- What it does: with a matching second half it forms the ring nut that drives three jaws in a surgical drill chuck.
- Datum: the ring's rear face; lengths in mm, forward.
- Chuck body: groove from 0 to 5.12, floor 11.8 diameter. Behind it is an 18.6 collar, ahead of it a 15 nose.
- Jaws: 3.97 rods slanted 14° inward, with buttress teeth 0.8 deep at 1.25 pitch along the axis. Their outer crests are at radius 7.81 at the datum.
- Sleeve: hardened, bore 18.5, slid on from the front. It must turn the ring with 4 Nm and hold it shut. Its inner shoulder meets the ring's front face.
- Thrust on the rear face: 1,550 N. The setting must not slacken by itself.
- Greased; steamed at 134 °C.
- Quantity: 1,000 of this half a year.

A closed ring cannot reach the groove, because collar and nose are both wider than its 12.4 mm bore. Hence two halves, laid in from the sides.

Both come from one ring of 420 stainless steel. It is turned, thread-milled, hardened to 50 HRC, ground and split, and the halves stay paired so that the thread runs on across the joints.

The outside is 18.56 mm, 0.06 mm over the sleeve's bore, so the press fit both closes the ring and turns it. A 0.3 mm chamfer in front starts the sleeve.

The thread is a right-hand cone at 14° with its load flank square to the axis. Its lead angle is about 1.6°, well under the friction angle of 8.5° at 0.15, so it locks itself. The roots clear the jaws' crests by 0.2 mm.

The 5 mm length leaves 0.12 mm of play. The rear face keeps a land from 16.2 to 18.56 mm: 1,550 N / 64 mm² = 24 N/mm².

CAD program (CadQuery, mm):

```python
"""Nut half A."""

from math import cos, radians, tan
import cadquery as cq

EDGE = 0.2  # broken edges
BODY_L = 30.5
NUT_Z = 15.2
SEAT_D = 18.5
JAW_ANGLE = 14
JAW_D = 3.97
TIP_OUT = 1.4
TIP_R = 1.6
JAW_H = 21.7
SLOPE = tan(radians(JAW_ANGLE))
JAW_COS = cos(radians(JAW_ANGLE))
TAIL_R, TAIL_Z = TIP_R + JAW_H * SLOPE, BODY_L + TIP_OUT - JAW_H
JAW_BACK = JAW_D / 2 / JAW_COS  # from a jaw's axis out to its crests
NUT_SPLITS = [45, 225]
NUT_D, NUT_L, NUT_LEAD = SEAT_D + 0.06, 5, 0.3  # the two halves of one ring butt on each other, pressed into the sleeve
PITCH = 1.25
THREAD_DEPTH = 0.8
CREST_PLAY = 0.2
BREAK_OUT = 0.1
NUT_ROOT_R = TAIL_R - (NUT_Z - TAIL_Z) * SLOPE + JAW_BACK + CREST_PLAY  # at the rear face
NUT_REAR_R = NUT_ROOT_R - THREAD_DEPTH
NUT_BORE = 12.4  # where the cone of the crests ends
NUT_CONE_L = (NUT_REAR_R - NUT_BORE / 2) / SLOPE
NUT_MOUTH_D, NUT_MOUTH_L = 2 * NUT_ROOT_R + EDGE, 1.15  # chamfer that trims the thread's end


def half_section(*points):
    """A closed half section from (diameter, z) corners."""
    return cq.Workplane("XZ").polyline([(d / 2, z) for d, z in points]).close()


def buttress(r, z, depth):
    """A thread groove with its root at (r, z): the load flank square to the axis, the other at 45 degrees."""
    back = depth / (1 - SLOPE)
    return cq.Workplane("XZ").polyline([(r, z), (r + back, z - back), (r + depth, z)]).close()


start = NUT_SPLITS[0]

overrun = 10
half = half_section(
    (NUT_MOUTH_D, 0), (NUT_D, 0), (NUT_D, NUT_L - NUT_LEAD), (NUT_D - 2 * EDGE, NUT_L),
    (NUT_BORE, NUT_L), (NUT_BORE, NUT_CONE_L), (2 * (NUT_REAR_R - NUT_MOUTH_L * SLOPE), NUT_MOUTH_L),
).revolve(180, (0, 0, 0), (0, 1, 0))
for turn in range(-2, int(NUT_L / PITCH) + 1):
    z = PITCH * (turn + (start - overrun) / 360)
    root, rise = NUT_ROOT_R - z * SLOPE, PITCH * (180 + 2 * overrun) / 360
    helix = cq.Wire.makeHelix(PITCH / JAW_COS, rise, root, cq.Vector(0, 0, z), cq.Vector(0, 0, 1), angle=-JAW_ANGLE)
    groove = buttress(root, z, -THREAD_DEPTH - BREAK_OUT).sweep(cq.Workplane(obj=helix), isFrenet=True)
    half = half.cut(groove.rotate((0, 0, 0), (0, 0, 1), -overrun))

result = half
```
